A 5.5 kW servo motor stands upright in a robot's turret and drives a wheel well below its flange. Design the pinion. Distances run from the motor's flange face along the shaft.

1. Shaft: 35 mm across, ending at 79 mm, with a 42 mm shoulder at 6 mm, a 10 × 8 mm key 56 mm long set 5 mm deep, and an M8 thread in its end. An end washer 45 mm across and 4 mm thick is available.
2. Wheel: module 2.5, 84 teeth, 20°, face from 84 to 106 mm, axis 145 mm away.
3. The pinion enters with the motor through a 114.3 mm bore, into a room 94 mm across that ends at 114 mm.
4. Peak torque 50.5 N m, up to 3,520 rpm, reversing, in grease.
5. It must come off the shaft for repair. 150 a year.

The centre distance gives 2 × 145 / 2.5 − 84 = 32 teeth, with an 85 mm tip circle that clears the 94 mm room by 4.5 mm.

The wheel lies beyond the end of the shaft, so the pinion is a long sleeve with its teeth overhanging. A 58 mm hub runs from the shoulder at 6 mm to the teeth, which span 83 to 107 mm and overlap the wheel by 1 mm at each end. Over the keyway the hub still has 8.2 mm of wall.

The toothed end is bored to 48 mm down to 85 mm. The washer sits in there, 6 mm off the shaft's end, so the M8 screw clamps the hub against the shoulder. Washer and head end at 97 mm, inside the pinion. Between recess and tooth root 12.9 mm of steel is left.

It is turned, broached and hobbed in 16MnCr5, then case-hardened and ground for 15 m/s at the pitch line.

The model, in build123d:

```python
"""J1 pinion."""

import math
from typing import NamedTuple
from build123d import *

def point(axis, at, level):
    u, v = at
    return Vector({"x": (level, u, v), "y": (u, level, v), "z": (u, v, level)}[axis])


def polar(radius, angle, centre=(0, 0)):
    return centre[0] + radius * math.cos(math.radians(angle)), centre[1] + radius * math.sin(math.radians(angle))


def rect(u0, u1, v0, v1, radius=0):
    return [(u0, v0, radius), (u1, v0, radius), (u1, v1, radius), (u0, v1, radius)]


class Round(NamedTuple):
    """A turned shape: outside and inside as level, diameter, level, diameter, ..., level."""
    outside: tuple
    inside: tuple = ()
    chamfer: float = 0.5


class Teeth(NamedTuple):
    module: float
    count: int
    start: float
    end: float

    @property
    def tip(self):
        return self.module * (self.count + 2)

    @property
    def root(self):
        return self.module * (self.count - 2.5)


class Motor(NamedTuple):
    """A flanged servo motor: pairs are (diameter, length), the key is (width, height, length, depth in the shaft)."""
    flange: tuple
    corners: float
    pilot: tuple
    circle: float
    screw: int
    shaft: tuple
    shoulder: tuple
    key: tuple
    end_thread: int
    stator: tuple
    rotor: tuple
    brake: tuple
    encoder: tuple
    plug: tuple


CENTRE = (0, 0)
BACKLASH = 0.05
LARGE_MOTOR = Motor((180, 18), 230, (114.3, 4), 200, 12, (35, 79), (42, 6), (10, 8, 56, 5), 8, (176, 138), (104, 96), (150, 40), (100, 30), (40, 70))
J1_PINION_TEETH = Teeth(2.5, 32, 83, 107)
J1_PINION = Round((6, 58, J1_PINION_TEETH.start, J1_PINION_TEETH.tip, J1_PINION_TEETH.end), (6, 35, 85, 48, J1_PINION_TEETH.end))
ADD = Mode.ADD
CUT = Mode.SUBTRACT


def across(axis, level):
    """The sketch plane square to an axis."""
    return {"x": Plane.YZ.offset(level), "y": Plane.XZ.offset(-level), "z": Plane.XY.offset(level)}[axis]


def closed(arcs):
    """A face from arcs (start, middle, end) and sharp corners, joined by lines."""
    edges = []
    for arc, following in zip(arcs, arcs[1:] + arcs[:1]):
        if len(arc) == 3:
            edges.append(Edge.make_three_point_arc(*arc))
        if (following[0] - arc[-1]).length > 1e-6:
            edges.append(Edge.make_line(arc[-1], following[0]))
    face = Face(Wire(edges))
    return face if face.normal_at().Z > 0 else closed([arc[::-1] for arc in arcs[::-1]])


def outline(corners, inset=0):
    """A polygon with rounded corners, drawn smaller all round by inset."""
    spots = [Vector(c[0], c[1]) for c in corners]
    hand = math.copysign(1, sum(a.cross(b).Z for a, b in zip(spots, spots[1:] + spots[:1])))
    arcs = []
    for k, spot in enumerate(spots):
        back, ahead = (spots[k - 1] - spot).normalized(), (spots[(k + 1) % len(spots)] - spot).normalized()
        half, middle = math.acos(back.dot(ahead)) / 2, (back + ahead).normalized()
        shift = inset * math.copysign(1, hand * ahead.cross(back).Z)
        spot = spot + middle * (shift / math.sin(half))
        if len(corners[k]) > 2 and corners[k][2]:
            radius = max(corners[k][2] - shift, min(corners[k][2], 3))
            leg = radius / math.tan(half)
            arcs.append((spot + back * leg, spot + middle * (radius / math.sin(half) - radius), spot + ahead * leg))
        else:
            arcs.append((spot,))
    return closed(arcs)


def prism(sketch, axis, start, end, edges=(0, 0), draft=0):
    """A sketch extruded between two levels, with draft toward the end and radii on the two rims."""
    way = point(axis, CENTRE, end - start)
    solid = Solid.extrude(across(axis, start) * sketch, way)
    if draft:
        walls = [f for f in solid.faces() if abs(f.normal_at().dot(way.normalized())) < 0.5]
        solid = solid.draft(walls, Plane(point(axis, CENTRE, start), z_dir=way), draft)
    for index, radius in zip((0, -1), edges):
        if radius:
            solid = solid.fillet(radius, solid.faces().sort_by(Axis((0, 0, 0), way))[index].edges())
    return solid


def pad(sketch, axis, start, end, edges=(0, 0), draft=0, mode=ADD):
    add(prism(sketch, axis, start, end, edges, draft), mode=mode)


def pocket(sketch, axis, start, end, edges=(0, 0), draft=0):
    pad(sketch, axis, start, end, edges, draft, CUT)


def spin(profile, axis="z", at=CENTRE, mode=ADD, seam=0):
    """Revolves corners (radius, level, corner radius) about an axis."""
    radial, way = point(axis, polar(1, seam), 0), point(axis, CENTRE, 1)
    revolve(Plane(point(axis, at, 0), radial, radial.cross(way)) * outline(profile), Axis(point(axis, at, 0), way), mode=mode)


def profile(shape):
    """The corners (radius, level) of a turned shape, with its outer edges chamfered."""
    def side(run):
        return [(run[k] / 2, run[k + step]) for k in range(1, len(run), 2) for step in (-1, 1)]
    spots = [Vector(p) for p in side(shape.outside) + side(shape.inside or (shape.outside[0], 0, shape.outside[-1]))[::-1]]
    corners = []
    for k, spot in enumerate(spots):
        back, ahead = spots[k - 1] - spot, spots[(k + 1) % len(spots)] - spot
        size = min(shape.chamfer, round(back.length / 3, 1), round(ahead.length / 3, 1))
        broken = size and spot.X > 0 and ahead.cross(back).Z > 0
        corners += [spot + back.normalized() * size, spot + ahead.normalized() * size] if broken else [spot]
    return [(c.X, c.Y) for c in corners]


def drill(*sets):
    """Cuts sets of holes; threads are plain at their major diameter."""
    add([Solid.make_cylinder(h.d / 2, abs(h.end - h.start), Plane(point(h.axis, at, h.start), z_dir=point(h.axis, CENTRE, h.end - h.start)))
         for h in sets for at in h.places], mode=CUT, clean=False)


def half_tooth(module, count, radius, backlash):
    """Half the angle, in radians, that a 20 degree involute tooth takes at a radius."""
    pressure = math.radians(20)
    roll = math.acos(min(1, module * count / 2 * math.cos(pressure) / radius))
    return (math.pi / 2 - backlash / module) / count + math.tan(pressure) - pressure - math.tan(roll) + roll


def cut_teeth(teeth, axis="z"):
    """Cuts involute gaps through a blank; a tooth stands on the first axis across."""
    module, count = teeth[:2]
    root, tip = teeth.root / 2, teeth.tip / 2 + 0.2
    form = max(root, module * count / 2 * math.cos(math.radians(20)))
    flank = [(r, math.degrees(half_tooth(module, count, r, BACKLASH))) for r in (form, (form + tip) / 2, tip)]
    arcs = []
    for k in range(count):
        for side in (-1, 1):
            curve = tuple(Vector(polar(r, 360 * k / count + side * half)) for r, half in flank[::-side])
            foot = [(Vector(polar(root, 360 * k / count + side * flank[0][1])),)] * (form > root)
            arcs += [*foot, curve][::-side]
    pocket(Face(Wire.make_circle(tip + 5), [closed(arcs).outer_wire()]), axis, teeth.start - 0.01, teeth.end + 0.01)


def spline_bore(spline):
    """The corners of the broached hole that a spline slides in."""
    module, count = spline[:2]
    flank = [(r, math.degrees(half_tooth(module, count, r, 0))) for r in (module * (count / 2 + height) for height in (-0.9, -0.4, 0, 0.4, 0.8, 1.2))]
    return [polar(r, 360 * k / count + side * half) for k in range(count) for side in (-1, 1) for r, half in flank[::-side]]


def hub_keyway(bore_d, key, axis, start, end):
    """DIN 6885 keyway right through a hub."""
    pocket(outline(rect(0, keyway_reach(bore_d, key), -key[0] / 2, key[0] / 2)), axis, start, end)


def keyway_reach(bore_d, key):
    return bore_d / 2 - key[3] + key[1] + 0.3


blank = J1_PINION
teeth = J1_PINION_TEETH
axis = "z"
key = LARGE_MOTOR.key
holes = ()
spline = None

with BuildPart() as part:
    spin(profile(blank), axis)
    if key:
        hub_keyway(min(blank.inside[1::2]), key, axis, blank.outside[0], blank.outside[-1])
    if spline:
        pocket(outline(spline_bore(spline)), axis, blank.outside[0], blank.outside[-1])
    if holes:
        drill(*holes)
    cut_teeth(teeth, axis)

result = part.part
```
